Two ceramic tiles in a power module are linked by a pair of conductors, each carrying 150 A. Design that conductor. Origin: midway between its two solder patches, at mid-thickness of its soldered ends.

The patches are 6 x 4 mm, centred at y −7.5 and 7.5, with 0.2 mm of solder. Between them, from y −3 to 2, lies a foil at another potential, up to 1200 V away. Keep at least 1 mm from it, under gel. The foils to be joined begin at y −4 and at y 5, and the second ends at y 10. Sideways there is a chip at x −4 and the foil's edge at x 3.5. The gel's surface is 6.5 mm above the foils and should cover the part by 1 mm or more.

The tiles move slightly against each other between −40 and 125 °C. It is soldered in a furnace with the tiles. We need 400,000 a year.

A flat strip would lie only 0.2 mm above the foil in the middle, so the bridge is an arch: two flat feet, two 45° flanks and a level crown raised 2.5 mm.

I stamp and form it in a progressive die from ETP copper and nickel plate it for soldering. The strip is 6 x 1.5 mm, 9 mm², so 150 A makes 17 A/mm². That is acceptable over a 19 mm length with both ends soldered to cooled foils. The 6 mm width leaves 1 mm to the chip and 0.5 mm to the foil's edge.

The nearest point to the foil below is on one flank, about 1.3 mm from the foil's edge. Under the crown there are 2.7 mm. The top is 4.2 mm above the foils, so more than 2 mm of gel covers it.

The bends have a 1.2 mm inside radius, a little under the strip's thickness, which half-hard copper takes. The arch can flex a little as the tiles move.

The part in build123d (millimetres):

```python
"""Bridge. z = 0 is at mid-thickness of the feet, 0.95 above the copper foils: 0.2 of solder and half the strip."""

from build123d import *

HEIGHT = 30.5
PAD_Z = 29
STRIP_T, BEND_R = HEIGHT - PAD_Z, 1.2  # 1.5 thick, the same strip as the module's power terminals, whose lugs lie between PAD_Z and HEIGHT
BRIDGE_W = 6
BRIDGE_L = 19
BRIDGE_SPAN = 10
BRIDGE_H = 2.5
MID_R = BEND_R + STRIP_T / 2
BRIDGE_PATH = [(-BRIDGE_L / 2, 0), (-BRIDGE_SPAN / 2, 0), (BRIDGE_H - BRIDGE_SPAN / 2, BRIDGE_H),
               (BRIDGE_SPAN / 2 - BRIDGE_H, BRIDGE_H), (BRIDGE_SPAN / 2, 0), (BRIDGE_L / 2, 0)]
path = BRIDGE_PATH
width = BRIDGE_W

with BuildPart() as p:
    with BuildLine(Plane.YZ):
        FilletPolyline(path, radius=MID_R)
    with BuildSketch(Plane.XZ.offset(-path[0][0])):
        Rectangle(width, STRIP_T)
    sweep()

result = p.part
```
